A toy quadcopter looks out through its nose. This piece carries the camera there and fills the gap in the outer shell. Datum: the lens axis, in the plane of the frame's front end; y rearward, z up, mm.

- Shell: notch 8.5 wide, open below, top at z 4.25. Its outer face is about 1.05 in front of the datum plane, and its inner face just in front of that plane.
- Frame: floor at z −4.65, ending at the datum plane, underside at z −5.7; the panel should hide this end. Two round towers, 5.2 across, at x ±6.8, have their front faces at y 1.1.
- Roof at z 5.8.
- Camera: 8 x 8 body, 6.0 barrel, 0.36 g, bonded on from behind. It must sit level.
- A 1 m fall stopped in 3 mm pulls the camera with about 1.2 N.
- Quantity: 200,000 a year.

Nothing here needs its own fastener, because the shell and the two towers can trap a flange between them. The flange is 15 wide and 1.05 thick, so it overlaps each tower by more than 3 mm and has 0.05 of play in front of them. It stands on the frame's floor and ends 0.3 under the roof.

In front of it a face 8.2 wide and 1.05 thick fills the notch with 0.15 a side, flush with the shell. The face runs down to z −5.8, past the floor, and so covers the frame's end.

The lens hole is 6.2, which centres the 6.0 barrel. A small shelf 0.1 above the camera body limits its turn to about 3°. The barrel has 0.1 of play all round too, so the camera can be held up against the shelf while the glue sets, and then it sits level. The bond has about 34 mm² (64 less the hole), so 1.2 N is only 0.04 MPa.

I choose ABS because it glues well. It is moulded in two halves that part at the front of the flange, with the gate on the flange's hidden side.

CAD program (CadQuery, mm):

```python
"""Camera panel. Its origin is on the lens axis, in the plane behind its face.

The constants for heights and y places count from the craft's own origin, 20.2 below the lens axis and 48.9 behind that plane.
"""

import cadquery as cq

WALL = 1.05
PLAY = 0.1  # between the shelf and the camera body
SKIRT_Z = 14.4  # lower edge of the wall at the nose
TRAY_Z = 14.5  # underside of the frame's floor
FLOOR_Z = TRAY_Z + WALL
LENS_Z, LENS_HOLE = 20.2, 6.2
PANEL_W = 8.2
PANEL_TOP = 24.3
PANEL_Y = -49.95
FLANGE_W, FLANGE_TOP, FLANGE_Y, SHELF_L = 15, 25.7, PANEL_Y + WALL, 2
CAMERA = 8

panel = (
    cq.Workplane("XZ")
    .center(0, (SKIRT_Z + PANEL_TOP) / 2 - LENS_Z)
    .rect(PANEL_W, PANEL_TOP - SKIRT_Z)
    .extrude(FLANGE_Y - PANEL_Y)
)
# flange, between the shell and the frame's two towers
flange = (
    cq.Workplane("XZ")
    .center(0, (FLOOR_Z + FLANGE_TOP) / 2 - LENS_Z)
    .rect(FLANGE_W, FLANGE_TOP - FLOOR_Z)
    .extrude(-WALL)
    .edges("|Y")
    .fillet(1)
)
# a shelf that keeps the camera head level
shelf = (
    cq.Workplane("XZ")
    .center(0, CAMERA / 2 + PLAY + WALL / 2)
    .rect(CAMERA - 1, WALL)
    .extrude(-SHELF_L)
)
lens_hole = cq.Workplane("XZ").circle(LENS_HOLE / 2).extrude(2 * WALL, both=True)

result = panel.union(flange).union(shelf).cut(lens_hole)
```
